This housing joins two drives of a robot arm that are square to each other. Take the point where their axes cross as origin, with x along the forearm and y along the elbow axis.

The elbow drive enters from +y. Its flange, 115 mm across, seats at y = 90 with twelve M4 on 102 and two 5 mm dowels; its body is 90 mm across and its tail ends at y = −42. A 125 mm seal sits outside it, and the upper arm's face turns at y = 118. The roll drive enters from +x. Its flange, 95 mm across, seats at x = 184 with twelve M3 on 84 and two 4 mm dowels; its body is 74 mm across and its tail ends at x = 68. A 102 mm seal follows, and the 108 mm forearm hub turns at x = 210.

Fitters must reach both tails to plug and tie wires. The motors run on 220 V, and two earth wires end on this housing. At each joint's zero, a 4 mm gauge pin lies in notches across the seam; their floors are 65 mm from the elbow axis, toward +x, and 53 mm from the roll axis, toward −y. Peak torques are 190 N m at the elbow and 56 at the roll. It is washed nightly and should be light. We need 200 a year.

Two drives at right angles in a closed, washable shell make a hollow that no cutter reaches, so I cast it in A356 round one core. The core has three prints: the two drive seats and a service opening.

The body is a rounded shell 144 mm high at the elbow, tapering to 112 mm round at the roll seam, with a 135 mm barrel for the elbow drive. Walls are about 6 mm. At the slim end, 190 N m gives some 4.4 MPa, so there is strength to spare. Both flanges sit on 12 mm decks, thick enough for their threads.

The service opening faces −y, where both tails can be reached. The elbow drive's motor and brake sockets lie too deep in the barrel for that, at y = 15 and y = 0, so their wires must be plugged before that drive goes in. The opening is an oval 154 × 62 mm in a flat at y = −48, with a frame 11 mm deep that keeps the cover's M3 holes blind. A lug in the opening takes two earth screws. Only the three openings are milled. The bores are H7 and held to 0.07 mm in position, because they set where the axes lie. The angle between the axes comes from the two flange seats, so the drawing must also hold these square to each other within 0.05 mm.

The model, in build123d:

```python
"""Elbow housing."""

import functools
import math
from bisect import bisect
from collections import namedtuple
from dataclasses import dataclass, replace
from itertools import accumulate
from build123d import *

ARM_SIDE = 138  # waist axis to the upper arm's inner face
FOREARM_SIDE = 20  # waist axis to the forearm's axis
ROLL_SEAM = 210  # elbow axis to the roll hub's flange
TRAVEL = {"waist": 170, "shoulder": 110, "elbow": 148, "roll": 160, "bend": 120, "twist": 360}  # each way
ZERO_NOTCH = (4, 8)
ZERO_R = {"J1": 94, "J2": 87, "J3": 65, "J4": 53, "J6": 28.5}  # from the axis to the notches' floor
LEAD_IN = 0.5
PITCH = {3: 0.5, 4: 0.7, 5: 0.8, 12: 1.75}
OVERRUN = 8  # a skin runs this far past the face that is cut on it
DECK = 12  # wall of a casting under a reducer's flange
HUB_PILOT = 3
HUB_LENGTH = 10
HUB_PLATE = 18
JOINT_GAP = 1.5
SEAL_WIDTH = 7
CAN_WALL = 10
CAN_ROOM = 7.5
EARTH_LUG, EARTH_PAIR, EARTH_THREAD = (30, 24, 6), (14, 6.5), 7.6  # a cast lug in an opening; its two screws, apart and inside the edge
STOP_DOWELS = 30


@dataclass(frozen=True)
class Size:
    """One size of cartridge. Its axis is z, with z = 0 under the reducer's flange and the output above."""

    number: int
    flange: float  # hollow strain wave reducer
    flange_t: float
    pcd: float
    screw: int
    screw_length: int
    body: float
    back: float
    face: float
    output: float
    output_pcd: float
    output_n: int
    output_screw: int
    bore: float
    input_d: float
    input_length: float
    input_pcd: float
    input_screw: int
    stator: float  # frameless motor and its housing
    air_gap: float
    stack: float
    stack_at: float
    can: float
    can_pcd: float
    kind: str  # rotor shaft and what sits on it
    neck: float
    rotor_bore: float
    bearing: tuple
    shaft_bore: float
    brake: tuple  # diameter, length, bolt circle
    sleeve: tuple  # outside, inside, length, flange, bolt circle
    seal: tuple  # hub, seat
    clamp: float  # width of the clamp ring
    dowel: tuple  # through the flange: diameter, length, depth in the casting

    @property
    def stack_end(self):
        return -self.back - self.stack_at - self.stack

    @property
    def can_end(self):
        return self.stack_end - CAN_ROOM - CAN_WALL

    @property
    def brake_end(self):
        return self.can_end - self.brake[1]

    @property
    def tail(self):
        return self.bearing[0] - 1

    @property
    def hub_end(self):
        return self.face - HUB_PILOT

    @property
    def link(self):
        return self.hub_end + HUB_LENGTH

    @property
    def collar(self):
        return self.link - JOINT_GAP

    @property
    def seal_seat(self):
        return self.collar - SEAL_WIDTH - LEAD_IN

    @property
    def well(self):
        return self.flange + 2

    @property
    def plate(self):
        return self.face + HUB_PLATE


S32 = Size(32, flange=147, flange_t=11, pcd=132, screw=5, screw_length=20, body=115, back=32.5, face=25,
           output=97, output_pcd=72, output_n=12, output_screw=5, bore=36, input_d=54, input_length=7, input_pcd=45, input_screw=4,
           stator=85, air_gap=63, stack=23, stack_at=17, can=93, can_pcd=104,
           kind="large", neck=36, rotor_bore=32, bearing=(30, 42), shaft_bore=24, brake=(76, 20, 66), sleeve=(22, 18, 170, 42, 34),
           seal=(145, 165), clamp=13, dowel=(6, 30, 9))
S25 = Size(25, flange=115, flange_t=9, pcd=102, screw=4, screw_length=16, body=90, back=27.5, face=21,
           output=76, output_pcd=57, output_n=12, output_screw=4, bore=29, input_d=42, input_length=6, input_pcd=35.5, input_screw=3,
           stator=70, air_gap=51, stack=18, stack_at=19, can=76, can_pcd=82.5,
           kind="small", neck=29, rotor_bore=27, bearing=(25, 37), shaft_bore=19, brake=(60, 15, 52), sleeve=(17.5, 14.5, 153, 35, 27),
           seal=(110, 125), clamp=10, dowel=(5, 24, 7))
S20 = replace(S25, number=20, flange=95, flange_t=8, pcd=84, screw=3, screw_length=14, body=74, back=25.5, face=19,
              output=62, output_pcd=46, output_n=8, bore=21, stator=54, air_gap=38, can=60, can_pcd=66.5,
              seal=(85, 102), clamp=8.5, dowel=(4, 20, 5))
Stop = namedtuple("Stop", "size angle reach groove rail post pad dog", defaults=[None])
Dog = namedtuple("Dog", "bed slide neck")
STOPS = {"J1": Stop(S32, 270, TRAVEL["waist"] + 2, (57.5, 68, 8), 0, 4, 138, Dog((51, 70, 21), 22, 10)),
         "J2": Stop(S32, 0, TRAVEL["shoulder"] + 3, (51, 66.5, 20), 0, 10, 45),
         "J3": Stop(S25, 180, TRAVEL["elbow"] + 0.5, (40, 49.5, 24), 4, 8, 8.5),
         "J4": Stop(S20, 180, TRAVEL["roll"] + 3, (33.5, 40.5, 10), 4, 9, 55, Dog((31.5, 41.5, 11), 28, 14))}
ELBOW_ROWS = [(-72, 63, 72, 2.4), (20, 63, 72, 2.6), (80, 61, 66, 2.6), (150, 58, 58, 2.2), (200, 56, 56, 2), (217, 56, 56, 2)]
ELBOW_ROOM = [(-66, 57, 66, 2.4), (20, 57, 66, 2.6), (80, 55, 60, 2.6), (150, 52, 52, 2.2), (172, 51, 51, 2.1)]
ELBOW_BARREL_R, ELBOW_WALL, ELBOW_BLEND = 67.5, 6.5, 12
ELBOW_COVER_Y, ELBOW_COVER_SPAN, ELBOW_COVER_R, ELBOW_WINDOW_R, ELBOW_FRAME = 48, 92, 42, 31, 11
ELBOW_LUG_AT = 25


def frame(origin, x, z):
    return Plane(origin, x_dir=x, z_dir=z).location


def level(z):
    """A face at z that looks up."""
    return Pos(0, 0, z)


def polar(r, angle):
    return r * math.cos(math.radians(angle)), r * math.sin(math.radians(angle))


def ring(pcd, n, start=0):
    return [polar(pcd / 2, start + 360 * k / n) for k in range(n)]


J3_AXIS = frame((0, 0, 0), (1, 0, 0), (0, 1, 0))
J3_SEAT = J3_AXIS * level(ARM_SIDE - FOREARM_SIDE - S25.link)
J4_SEAT = frame((ROLL_SEAM - S20.link, 0, 0), (0, -1, 0), (1, 0, 0))
ELBOW_FACE = frame((ELBOW_COVER_SPAN / 2, -ELBOW_COVER_Y, 0), (1, 0, 0), (0, -1, 0))
Holes = namedtuple("Holes", "face spots d depth kind blind sink pitch", defaults=("drill", False, None, None))


def tapped(face, spots, m, depth, blind=False, pitch=None):
    return Holes(face, spots, m, depth, "tap", blind, pitch=pitch or PITCH[m])


def reamed(face, spots, d, depth, blind=False):
    return Holes(face, spots, d, depth, "ream", blind)


def earth_holes(face, spots):
    return tapped(face, spots, 4, EARTH_THREAD, blind=True)


def lug_holes(face, edge):
    return earth_holes(face, [(side * EARTH_PAIR[0] / 2, edge - EARTH_PAIR[1]) for side in (-1, 1)])


def dowel_seat(face, spots, dowel):
    return reamed(face, spots, dowel[0], dowel[2], blind=True)


def pilot(holes):
    """Diameter and depth of the drill that goes before a tap or reamer."""
    if holes.kind == "tap":
        return round(holes.d - holes.pitch, 2), holes.depth + 3 * holes.pitch
    return (round(holes.d - 0.2, 1), holes.depth + 1) if holes.kind == "ream" else (holes.d, holes.depth)


def outline(points, plane=Plane.XY):
    """A face through points; a third number rounds that corner, or chamfers it if it is negative."""
    with BuildSketch(plane) as sketch:
        Polygon(*[p[:2] for p in points], align=None)
        for u, v, size in (p for p in points if len(p) == 3):
            corner = sketch.vertices().sort_by_distance((u, v, 0))[0]
            fillet(corner, size) if size > 0 else chamfer(corner, -size)
    return sketch.sketch


def disc(d):
    with BuildSketch() as sketch:
        Circle(d / 2)
    return sketch.sketch


def oblong(wide, high, r=None):
    """A rectangle with round corners, or with round ends."""
    with BuildSketch() as sketch:
        RectangleRounded(wide, high, r) if r else SlotOverall(wide, high)
    return sketch.sketch


def lugged(window, edge, along=0):
    """An opening, less the lug for the earth screws."""
    with BuildSketch() as sketch:
        add(window)
        with Locations((along, edge)):
            RectangleRounded(*EARTH_LUG, mode=Mode.SUBTRACT)
    return sketch.sketch


def spin(profile, at=Location(), mode=Mode.ADD):
    """Revolves a profile of (radius, z) about the z of a frame."""
    revolve(at * outline(profile, Plane.XZ), Axis(at.position, at.z_axis.direction), mode=mode)


def prism(sketch, z0, z1, at=Location(), mode=Mode.ADD):
    """Extrudes a sketch from z0 to z1 of a frame."""
    extrude(at * level(z0) * sketch, amount=z1 - z0, dir=at.z_axis.direction, mode=mode)


def pocket(sketch, z0, z1, at=Location()):
    prism(sketch, z0, z1, at, Mode.SUBTRACT)


def zero_notch(j, at, long=ZERO_NOTCH[1]):
    """Cuts a joint's notch into the rim on a frame's x, down from its face."""
    wide = ZERO_NOTCH[0]
    pocket(Pos(ZERO_R[j] + 2 * wide, 0) * oblong(4 * wide, wide), -long, 0, at)


def drill(*patterns):
    """Cuts patterns of holes into the part that is being built."""
    for holes in patterns:
        r, (core, deep) = holes.d / 2, pilot(holes)
        mouth = [(0, holes.sink[1]), (holes.sink[0] / 2, holes.sink[1]), (holes.sink[0] / 2, 0)] if holes.sink else [(0, 0)]
        floor = [(core / 2, -holes.depth), (core / 2, -deep), (0, -deep - 0.18 * core)] if holes.blind else [(0, -holes.depth)]
        with BuildPart(mode=Mode.PRIVATE) as bit:
            spin([*mouth, (r, 0), (r, -holes.depth), *floor])
        add([holes.face * Pos(x, y) * bit.part for x, y in holes.spots], mode=Mode.SUBTRACT)


def cross_section(x, half, high, n, slope):
    """The outline at x; n is 2 for an ellipse and 4 for a full one. Both halves lean in from z = 0 by slope, the draft."""
    edges, turns = [], [k * math.pi / 400 for k in range(401)]
    for top in (high, -high):
        lean = min(slope * high, 0.6 * half) * min(n - 2, 1)
        rise = [abs(math.sin(t)) ** (2 / n) if 0 < k < 400 else 0 for k, t in enumerate(turns)]
        fine = [Vector(x, (half - lean * r) * math.copysign(abs(math.cos(t)) ** (2 / n), math.cos(t)), top * r) for t, r in zip(turns, rise)]
        run = [0, *accumulate((b - a).length for a, b in zip(fine, fine[1:]))]
        spots = [(bisect(run, s := run[-1] * k / 12) - 1, s) for k in range(1, 12)]
        points = [fine[0], *(fine[i] + (fine[i + 1] - fine[i]) * ((s - run[i]) / (run[i + 1] - run[i])) for i, s in spots), fine[-1]]
        ways = [Vector(0, -lean, side * top).normalized() * (run[-1] / 12) for side in (1, -1)]
        edges.append(Edge.make_spline(points, ways, parameters=list(range(13)), scale=False))
    return Wire(edges)


def closing_rows(row, depth, how):
    """Rows that close an end over depth: a dome, or a thick disc about y."""
    x, half, high, n = row
    rows = []
    for f in (0.12, 0.2, 0.3, 0.4, 0.5, 0.6, 0.7, 0.8, 0.87, 0.93, 0.97, 0.99, 1):
        sizes = {"dome": (half * f, high * f, n), "disc": (half * (1 - (1 - f * f) ** 2) ** 0.25, high * f, n - 1.2 * (1 - f * f))}[how]
        rows.append((x + depth * (1 - math.sqrt(1 - f * f)), *sizes))
    return rows


def even_rows(rows):
    """Rows at even steps, on curves that pass through the given ones and never overshoot them."""
    steps = [math.hypot(b[0] - a[0], max(abs(b[1] - a[1]), abs(b[2] - a[2]))) for a, b in zip(rows, rows[1:])]
    rates = [[(v - u) / h for u, v in zip(a, b)] for a, b, h in zip(rows, rows[1:], steps)]
    slopes = [rates[0], *([2 * p * q / (p + q) if p * q > 0 else 0 for p, q in zip(a, b)] for a, b in zip(rates, rates[1:])), rates[-1]]
    out, count = [], min(max(round(sum(steps) / 12), 20), 40)
    for i in range(count):
        s, k = i * sum(steps) / (count - 1), 0
        while k < len(steps) - 1 and s > steps[k]:
            s, k = s - steps[k], k + 1
        t, h = s / steps[k], steps[k]
        out.append([(1 + 2 * t) * (1 - t) ** 2 * a + t * (1 - t) ** 2 * h * p + t * t * (3 - 2 * t) * b + t * t * (t - 1) * h * q
                    for a, b, p, q in zip(rows[k], rows[k + 1], slopes[k], slopes[k + 1])])
    return out


def sculpted(rows, start=None, end=None, draft=1.5):
    """A smooth solid along x; start and end are (depth, how) for an end that is closed."""
    first = closing_rows(rows[0], *start) if start else rows[:1]
    last = closing_rows(rows[-1], -end[0], end[1])[::-1] if end else rows[-1:]
    return Solid.make_loft([cross_section(*row, math.tan(math.radians(draft))) for row in even_rows([*first, *rows[1:-1], *last])])


def flange_spots(s):
    return ring(s.pcd, 12, 15)


def seat_profile(s, reach):
    """What a casting loses to a cartridge: bore, flange well and seal seat, and all beyond the collar."""
    return [(0, -DECK - 1), (s.body / 2, -DECK - 1), (s.body / 2, 0, -LEAD_IN), (s.well / 2, 0), (s.well / 2, s.seal_seat),
            (s.seal[1] / 2, s.seal_seat), (s.seal[1] / 2, s.collar, -LEAD_IN), (reach, s.collar), (reach, s.collar + 2 * OVERRUN), (0, s.collar + 2 * OVERRUN)]


def stop_dowel_spots(stop):
    return [polar(stop.size.pcd / 2, stop.angle + side * STOP_DOWELS) for side in (-1, 1)]


def seat_holes(j, at):
    """The flange's screws, and the dowels that clock the cartridge and carry its stop."""
    s = STOPS[j].size
    return [tapped(at, flange_spots(s), s.screw, DECK + 1) if s.screw > 3 else tapped(at, flange_spots(s), s.screw, 7.5, blind=True),
            dowel_seat(at, stop_dowel_spots(STOPS[j]), s.dowel)]


def cut_seat(j, at, reach):
    s = STOPS[j].size
    spin(seat_profile(s, reach), at, Mode.SUBTRACT)
    zero_notch(j, at * level(s.collar))
    drill(*seat_holes(j, at))


ELBOW_SPOTS = [(side * ELBOW_COVER_SPAN / 2 + side * x, side * y) for side in (1, -1)
               for x, y in (polar((ELBOW_COVER_R + ELBOW_WINDOW_R) / 2, angle) for angle in (-90, 0, 90))]
ELBOW_HOLES = tapped(ELBOW_FACE, ELBOW_SPOTS, 3, 7.5, blind=True)
ELBOW_EARTH_HOLES = lug_holes(ELBOW_FACE * Pos(ELBOW_LUG_AT, 0), ELBOW_WINDOW_R)


def elbow_oval(r):
    return oblong(ELBOW_COVER_SPAN + 2 * r, 2 * r)


@functools.cache
def elbow_nacelle(inset=0):
    rows = [(x + inset * (x < 0), half - inset, high - inset, n) for x, half, high, n in ELBOW_ROWS]
    return sculpted(rows, start=(rows[0][2], "dome"))


@functools.cache
def elbow_skin():
    with BuildPart() as skin:
        add(elbow_nacelle())
        prism(disc(2 * ELBOW_BARREL_R), 5, ARM_SIDE - FOREARM_SIDE + OVERRUN, J3_AXIS)
        fillet([e for e in skin.edges(Select.NEW) if e.geom_type == GeomType.BSPLINE], ELBOW_BLEND)
    return skin.part


@functools.cache
def elbow_room():
    r, deck = ELBOW_BARREL_R - ELBOW_WALL, J3_SEAT.position.Y - DECK
    with BuildPart() as room:
        add(sculpted(ELBOW_ROOM, start=(ELBOW_ROOM[0][2], "dome")))
        spin([(0, 5), (r, 5), (r, deck, 4), (0, deck)], J3_AXIS)
        pocket(elbow_oval(ELBOW_COVER_R + 6), -ELBOW_FRAME, 20, ELBOW_FACE)
        prism(lugged(elbow_oval(ELBOW_WINDOW_R), ELBOW_WINDOW_R, ELBOW_LUG_AT), -ELBOW_FRAME - 1, OVERRUN, ELBOW_FACE)
    return room.part


with BuildPart() as elbow:
    add(elbow_skin())
    pocket(elbow_oval(ELBOW_COVER_R), 0, 30, ELBOW_FACE)
    add(elbow_room(), mode=Mode.SUBTRACT)
    cut_seat("J3", J3_SEAT, ELBOW_BARREL_R + 5)
    cut_seat("J4", J4_SEAT, ELBOW_BARREL_R)
    drill(ELBOW_HOLES, ELBOW_EARTH_HOLES)

result = elbow.part
```
